Three wires leave a steering servo through its end wall, and people pull on them. Seal the exit and hold the lead there.

Datum: the wall's outer face, and the seam between body and cover. The body's wall is 1.25 mm thick and has a notch 5.8 wide and 3.2 high, open at the seam. The cover closes it from below with a rim 1.65 mm thick, flush outside. An O-ring of 0.6 mm cord seals the seam: it lies in a groove in the rim's top, with its middle 0.9 mm in from the outer face, stands 0.15 mm proud and passes under the notch. The wires are 1.3 mm across, side by side and touching, with their centres 1.6 mm above the seam.

Inside, the circuit board begins 2.7 mm from the wall's outer face, and two ribs leave a width of 8.0 mm. The piece is slid up into the notch with the lead in it, and then the cover is fitted. Expect water, dust, grease and bending of the lead. 30,000 a year.

Sealing and holding both come from squeeze, so this is a rubber moulding. Nitrile stands the grease. The neck is 0.3 mm larger than the notch in both directions, and the three holes are 0.15 mm smaller than the wires. A slot joins the holes and closes the creases between the wires.

Flanges on both sides of the wall stop it from being pulled through. They lap the notch by 1 mm, are 0.8 mm thick outside and 1.2 mm inside, and stay clear of the board. Both reach 0.8 mm below the seam as toes. The cover's rim enters between them with 0.05 mm of play, and sloped edges on the toes lead it in. The neck seals it: it reaches 0.15 mm below the seam, and is pressed onto the rim and its O-ring.

Outside, a tapered boot 2 mm long supports the wires where they bend.

The part in build123d (millimetres):

```python
"""Grommet. Its neck is squeezed in the notch of the end wall, between two flanges; it grips the lead. The origin is where the lead passes the wall's outside."""

from build123d import *

Z_SEAM = 5
MOUTH = 0.3  # the height of the toes' sloped edges
LEAD_IN = 0.15
WALL = 1.25
LIP_PLAY = 0.05
WIRE_D, Z_LEAD = 1.3, 6.6  # the lead's exit
GROMMET_W, GROMMET_H, GROMMET_FLANGE, GROMMET_BACK, BOOT_L = 5.8, 3.2, 0.8, 1.2, 2
GROMMET_LAP, GROMMET_TOE, COVER_INSET = 1, 0.8, 0.4  # its flanges lap the notch, and reach down on both sides of the cover's thicker wall
GROMMET_SQUEEZE, LEAD_GRIP = 0.3, 0.15  # its neck is so much larger than the notch, its holes so much smaller than the wires


def lead_slot():
    """It pinches the three wires side by side, and fills the creases between them."""
    with BuildSketch(Plane.YZ) as slot:
        with GridLocations(WIRE_D, 0, 3, 1):
            Circle((WIRE_D - LEAD_GRIP) / 2)
        Rectangle(2 * WIRE_D, WIRE_D / 3)
    return slot.sketch


z_foot, wall = Z_SEAM - Z_LEAD, WALL + LIP_PLAY
with BuildPart() as grommet:
    with BuildSketch(Plane.YZ):
        Rectangle(GROMMET_W + GROMMET_SQUEEZE, GROMMET_H + GROMMET_SQUEEZE)
    extrude(amount=-wall)
    for x, thick in ((0, GROMMET_FLANGE), (-wall, -GROMMET_BACK)):
        with BuildSketch(Plane.YZ.offset(x)):
            with Locations((0, z_foot - GROMMET_TOE)):
                RectangleRounded(GROMMET_W + 2 * GROMMET_LAP, GROMMET_TOE + GROMMET_H + GROMMET_LAP, 0.6, align=(Align.CENTER, Align.MIN))
        extrude(amount=thick)
    with BuildSketch(Plane.XZ):  # the cover's rim enters between the two toes, which lead it in
        with Locations((0, z_foot)):
            back, slope = -wall - COVER_INSET, MOUTH - GROMMET_TOE
            Polygon((back, 0.05), (back, slope), (back - LEAD_IN, -GROMMET_TOE), (LEAD_IN, -GROMMET_TOE), (0, slope), (0, -GROMMET_SQUEEZE / 2),
                    (-wall, -GROMMET_SQUEEZE / 2), (-wall, 0.05), align=None)
    extrude(amount=GROMMET_W, both=True, mode=Mode.SUBTRACT)
    with BuildSketch(Plane.YZ.offset(GROMMET_FLANGE)):
        RectangleRounded(GROMMET_W, GROMMET_H - 0.1, 1.2)
    extrude(amount=BOOT_L, taper=2)
    extrude(lead_slot(), 2 * BOOT_L, both=True, mode=Mode.SUBTRACT)

result = grommet.part
```
